A purge header runs across the front of a gas panel, and its supply sits behind. We need the connection between them. Nitrogen comes in through it at 30 standard L/min, and process gas, perhaps silane or ammonia, goes out the same way. Allow for 10 bar, and for vacuum.

Zero is the floor of the socket at the header's right end: 6.4 mm bore, 4 mm deep, opening to the right. The other neighbour is a pressure transducer's tube end, 6.35 x 0.9 mm, which faces forward at 19.5 mm right and 51 mm back, at the same height.

Between them stands the panel, 2 mm thick, with its front face 33 mm back. It has a 7 mm hole in line with the transducer. The chamber's side wall is 30.5 mm right of zero. Header and connection go in together from the front; the transducer's joint is then closed behind the panel with an orbital weld head.

Helium leakage per joint: below 1 × 10⁻⁹ mbar·L/s. 300 a year.

A single 90° bend joins the two ends, which lie at one height and at right angles. The part is bent from electropolished seamless 316L tube, 6.35 x 0.9 mm, so it fits the header's socket and meets the transducer's tube end wall to wall. An elbow fitting would add two welds.

The bend's radius is 12.7 mm, twice the tube's diameter. It has little freedom: of the 19.5 mm to the right, 4 mm lie in the socket, so at 15.5 mm the bend would begin right at the socket's mouth. At 12.7 mm there are 2.8 mm of straight tube for the weld.

The rear leg is straight for its last 38 mm. The bend ends 20 mm in front of the panel, so the leg slides through the 7 mm hole, with 0.3 mm all round, as the header goes in. Behind the panel 16 mm of straight tube remain for the orbital head.

The wall is ample: at 10 bar the hoop stress is 1 × 2.3 / 0.9 = 2.6 N/mm².

CAD program (OpenSCAD, mm):

```openscad
// Purge tail.

$fn = 96;

STICK_PITCH = 90;
STICK_Y = 62;
STICK_XS = [for (k = [0:3]) (k - 1.5) * STICK_PITCH];
FEED_D = 6.35;
TUBE_WALL = 0.9;
SOCKET = 2;
PURGE_END_L = 32;
REDUCER_SOCKET = 4;
FEED_R = 12.7;
PURGE_FEED_X = 194;
PURGE_JOINT_Y = 113;
BLOCK = 27;
BLOCK_STOP = BLOCK / 2 - SOCKET;  // where a tube ends in a block
PURGE_TAIL_X = STICK_XS[3] + BLOCK_STOP + PURGE_END_L - REDUCER_SOCKET;
PURGE_TAIL_WAY = [
    [0, 0, 0],
    for (y = [0, PURGE_JOINT_Y - STICK_Y]) [PURGE_FEED_X - PURGE_TAIL_X, y, 0]
];
eps = 0.01;

// Round bar along x, through a bend of the given radius, then along y.
// Both ends run past the way by extra.
module bent_rod(corners, d, radius, extra = 0) {
    x = corners[1][0];
    y = corners[2][1];

    translate([-extra, 0, 0])
        rotate([0, 90, 0])
            cylinder(d = d, h = x - radius + extra + eps);

    translate([x - radius, radius, 0])
        rotate([0, 0, -90])
            rotate_extrude(angle = 90)
                translate([radius, 0])
                    circle(d = d);

    translate([x, radius - eps, 0])
        rotate([-90, 0, 0])
            cylinder(d = d, h = y - radius + extra + eps);
}

module tube(corners, d, radius) {
    difference() {
        bent_rod(corners, d, radius);
        bent_rod(corners, d - 2 * TUBE_WALL, radius, extra = 1);
    }
}

tube(PURGE_TAIL_WAY, FEED_D, FEED_R);
```
